Two sockets in the rear of a field instrument must be kept free of dust and drips, and their cover must not get lost when it is opened. The panel is 1.52 mm sheet. Seen from inside and measured from a 3.5 mm mounting hole, one opening of 16 x 9 mm is centred 18 mm to the left and 1.5 mm lower; the other, 11 x 13 mm, is 44 mm to the left at the same height. Both have 1 mm corners, and the sockets stand close behind them. The cover is opened by hand, often daily, between -10 and 45 °C. Yearly need: 3,000.

Something that seals, bends daily and stays attached can be one piece of rubber. I choose EPDM, which stands weather and stays flexible in the cold, and compression mould it.

The flap is 58 x 17 mm and 2 mm thick, so it covers both openings with a margin. Two plugs on its inner face are 0.15 mm larger than the openings all round. That squeeze seals them and keeps the flap shut without a catch. They are only as deep as the sheet, 1.52 mm, and so stay off the sockets.

A 3.5 mm stud at one end holds the flap when it is open. Its head is 4.7 mm wide behind the panel and tapers to 2.9 mm over 2.5 mm, so it enters the hole easily and resists being pulled back. The mould parts at the flap's inner face, and the soft head is stripped from the core.

CAD program (CadQuery, mm):

```python
"""Port cover. A flap whose two plugs are tight in the sockets' openings; opened, it hangs by its stud.

Drawn in its place on the instrument: seen from inside the rear wall, x runs to the right and z up; y runs to the rear.
The mounting hole is at x = 30, z = 53.1, and the wall's outside is y = 150.
"""

from math import radians, tan
import cadquery as cq

SHEET = 1.52
DEPTH = 150
BOARD_Z = 46
PCB = 1.6
DC_X, USB_X = -14, 12  # sockets in the rear wall

PORTS = [(DC_X, BOARD_Z + PCB + 5.5, 11, 13), (USB_X, BOARD_Z + PCB + 4, 16, 9)]  # x, z, width, height: DC barrel 5.5 x 2.5 and USB-A
PORT_COVER, PORT_STUD, PORT_STUD_D, PORT_GRIP = (58, 17, 2), (30, PORTS[0][1]), 3.5, 0.15


def rounded_block(x, z, width, height, radius, length):
    """A block with rounded corners from the rear wall's outside; a positive length goes to the front."""
    return (
        cq.Workplane("XZ", origin=(x, DEPTH, z))
        .rect(width, height)
        .extrude(length)
        .edges("|Y")
        .fillet(radius)
    )


(x, z), (length, high, thick) = PORT_STUD, PORT_COVER
cover = rounded_block(x + 4 - length / 2, z, length, high, 3, -thick)

for port_x, port_z, w, h in PORTS:
    plug = rounded_block(port_x, port_z, w + 2 * PORT_GRIP, h + 2 * PORT_GRIP, 1 + PORT_GRIP, SHEET)
    cover = cover.union(plug)

stud = cq.Workplane("XZ", origin=(x, DEPTH, z)).circle(PORT_STUD_D / 2).extrude(SHEET)
head_r = (PORT_STUD_D + 1.2) / 2
head = cq.Solid.makeCone(
    head_r,
    head_r - 2.5 * tan(radians(20)),
    2.5,
    pnt=cq.Vector(x, DEPTH - SHEET, z),
    dir=cq.Vector(0, -1, 0),
)

result = cover.union(stud).union(cq.Workplane(obj=head))
```
